- Forms back and both ends of an electrical cabinet that stands on a plinth, 1,700 x 400 mm.
- Datum: left end, back face, plinth top; x right, y forward, z up.
- A 2 mm front sheet is welded on at y = 398, a roof at z = 1,798.
- Inside, a mounting plate is welded on; with its drives it weighs about 160 kg.
- Right end: next cabinet, M5 at y 60 and 350, z 200 and 1,600. Cables pass between y 100 and 310, z 300 and 1,500.
- Left end: air filter centred at y 250, z 1,650, opening 160 mm square, M5 at ±90 mm. Air unit, 3 kg, M5 at y 170, z 980 and 1,460.
- Back: sheet panel that stands on the floor, M5 at x 40, 680, 1,320, z 40 and 1,760.
- Dusty hall; 60 a year.

One sheet with two bends makes the back and both ends, so the two rear corners need no weld and cannot leak dust. It is 1,700 mm wide, 398 mm deep and 1,798 mm high. Front, roof and plinth close the other sides and stiffen the open edges once they are welded on.

DC01 of 2 mm bends and welds cleanly. The load inside hangs close to the back and goes down the upright sheet to the plinth, which is the stiff direction.

All openings are cut with the blank. The cable passage, 210 x 1,200 mm, has 20 mm corners to spare the cables. The filter's opening is 160 mm square.

The back panel stands on the floor and the rest outside is light, so their M5 screws go into threads in the sheet. They hold by 2.5 turns only and must be tightened with feeling. The shell is powder coated after welding.

The part in OpenSCAD (millimetres):

```openscad
// Power shell. Its origin lies on the floor, outside the cabinet: the brief's datum
// is at [-3380, -920, 200] here, and y runs backward, not forward.

$fn = 96;

SHEET = 2;  // the inside bend radius is one thickness
eps = 0.1;

CAB_FRONT = -1320;
CAB_Z = [200, 2000];
CAB_X = [-3380, -1680];
CAB_BACK = -920;
CAB_END = CAB_X[0];

TAP = 5;  // diameter of the screw holes
CUT = 10;  // length of the cutters, centred on the sheet's outer face

BAYING_SCREWS = [for (y = [-1270, -980], z = [400, 1800]) [y, z]];
BACK_SCREWS = [for (x = [-3340, -2700, -2060], z = [240, 1960]) [x, z]];
AIR_UNIT = [-1090, 1420];  // y, z
END_FILTER = [-1170, 1850];

// The plan of the cabinet, its two rear corners rounded by r.
module plan(xs, front, back, r) {
    hull() {
        for (x = [xs[0] + r, xs[1] - r])
            translate([x, back - r]) circle(r);
        translate([xs[0], front]) square([xs[1] - xs[0], 1]);
    }
}

// A back sheet with a flange bent forward at each end.
module pan(xs, ys, zs, t = SHEET) {
    translate([0, 0, zs[0]])
        linear_extrude(zs[1] - zs[0])
            difference() {
                plan(xs, ys[0], ys[1], 2 * t);
                plan([xs[0] + t, xs[1] - t], ys[0] - eps, ys[1] - t, t);
            }
}

// A cutter for an opening in an end wall, its corners rounded by r.
module opening(x, ys, zs, r) {
    translate([x - CUT / 2, 0, 0])
        rotate([90, 0, 90])
            linear_extrude(CUT)
                offset(r) offset(delta = -r)
                    translate([ys[0], zs[0]])
                        square([ys[1] - ys[0], zs[1] - zs[0]]);
}

// Screw holes in an end wall, each at (y, z).
module end_taps(x, places) {
    for (p = places)
        translate([x, p[0], p[1]])
            rotate([0, 90, 0])
                cylinder(d = TAP, h = CUT, center = true);
}

// Screw holes in the back, each at (x, z).
module back_taps(places) {
    for (p = places)
        translate([p[0], CAB_BACK, p[1]])
            rotate([90, 0, 0])
                cylinder(d = TAP, h = CUT, center = true);
}

module shell() {
    difference() {
        pan(CAB_X, [CAB_FRONT + SHEET, CAB_BACK], [CAB_Z[0], CAB_Z[1] - SHEET]);
        opening(CAB_X[1], [-1230, -1020], [500, 1700], 20);  // between the two cabinets
    }
}

difference() {
    shell();

    // end filter
    opening(CAB_END,
            [END_FILTER[0] - 80, END_FILTER[0] + 80],
            [END_FILTER[1] - 80, END_FILTER[1] + 80], 6);
    end_taps(CAB_END, [for (y = [-90, 90], z = [-90, 90]) END_FILTER + [y, z]]);

    // air unit
    end_taps(CAB_END, [for (z = [-240, 240]) AIR_UNIT + [0, z]]);

    end_taps(CAB_X[1], BAYING_SCREWS);
    back_taps(BACK_SCREWS);
}
```
